On the outside of a parking robot's arms the operator wants places to hang accessories without drilling the frame. Each is a removable plate against a painted 6 mm steel side that has six M6 threads: two columns 90 mm apart, three rows at 45 mm pitch. Accessories hang on two 15 mm pegs, 48 mm apart on the upright centre line, that enter 10 mm deep. They are light, at most a few kilograms. Plate and screws may stand out from the arm by 15 mm, and people brush past it. 160 plates a year are needed.

The pegs' depth sets the thickness: 10 mm of aluminium 5052, with the steel side closing the holes behind. The load is small, so aluminium keeps the plate light, and powder coating protects it.

The plate is a 130 mm square. That leaves 20 mm from the outer screws' centres to the edge. Its corners have a 16 mm radius because people pass close by, and tumbling takes the sharpness off the cut edges.

Six 7 mm holes give M6 screws some play over the tapped pattern, and 16 mm long button head screws reach through the plate and the full 6 mm of thread. Their heads are 3.3 mm high, so plate and screws stand out by 13.3 mm; cap screws, with 6 mm heads, would stand out by 16 mm, which is too far. The outline and the two 16 mm peg holes are cut by laser; the screw holes are drilled.

The peg holes alone don't keep the pegs in: an accessory whose weight lies well out from the plate, or that someone catches in passing, could slip out and fall. So the plate has an M6 thread right through its middle, 13 mm clear of both peg holes, for a screw that holds the accessory on. Each accessory needs a hole for it midway between its pegs, and the screw enters at most 10 mm, because the steel side lies behind. The thread's 5 mm core hole is drilled with the screw holes, and tapped after coating so that no powder clogs it.

The model, in build123d:

```python
"""Mount plate."""

from build123d import *

def grid(us, vs):
    return [(u, v) for u in us for v in vs]


MOUNT_PLATE, MOUNT_PLATE_T, MOUNT_HOLES = 130, 10, grid((-45, 45), (-45, 0, 45))
UNDER = (Align.CENTER, Align.CENTER, Align.MAX)


def outline(points, plane=Plane.XY):
    """A closed sketch through (u, v) or (u, v, corner radius)."""
    turn = sum(a[0] * b[1] - a[1] * b[0] for a, b in zip(points, [*points[1:], points[0]]))
    with BuildSketch() as sketch:
        Polygon(*[p[:2] for p in points[:: 1 if turn > 0 else -1]], align=None)
        for u, v, radius in (p for p in points if len(p) > 2):
            fillet(sketch.vertices().sort_by_distance((u, v, 0))[0], radius)
    return plane * sketch.sketch


def window(u0, v0, u1, v1, radius=0):
    return [(u, v, radius) if radius else (u, v) for u, v in ((u0, v0), (u1, v0), (u1, v1), (u0, v1))]


def centred(w, h, radius=0):
    return window(-w / 2, -h / 2, w / 2, h / 2, radius)


def plate(points, t):
    extrude(outline(points), t / 2, both=True)


def holes(points, d, plane=Plane.XY, depth=None):
    """Holes into the plane's face: right through, or blind."""
    with Locations(*[plane.location * Pos(u, v) for u, v in points]):
        if depth:
            Cylinder(d / 2, depth, align=UNDER, mode=Mode.SUBTRACT)
        else:
            Hole(d / 2)


with BuildPart() as part:
    plate(centred(MOUNT_PLATE, MOUNT_PLATE, 16), MOUNT_PLATE_T)
    holes(MOUNT_HOLES, 7)
    holes(grid((0,), (-24, 24)), 16)
    holes([(0, 0)], 6)  # M6 thread, drawn at its nominal diameter; its screw holds the accessory on

result = part.part
```
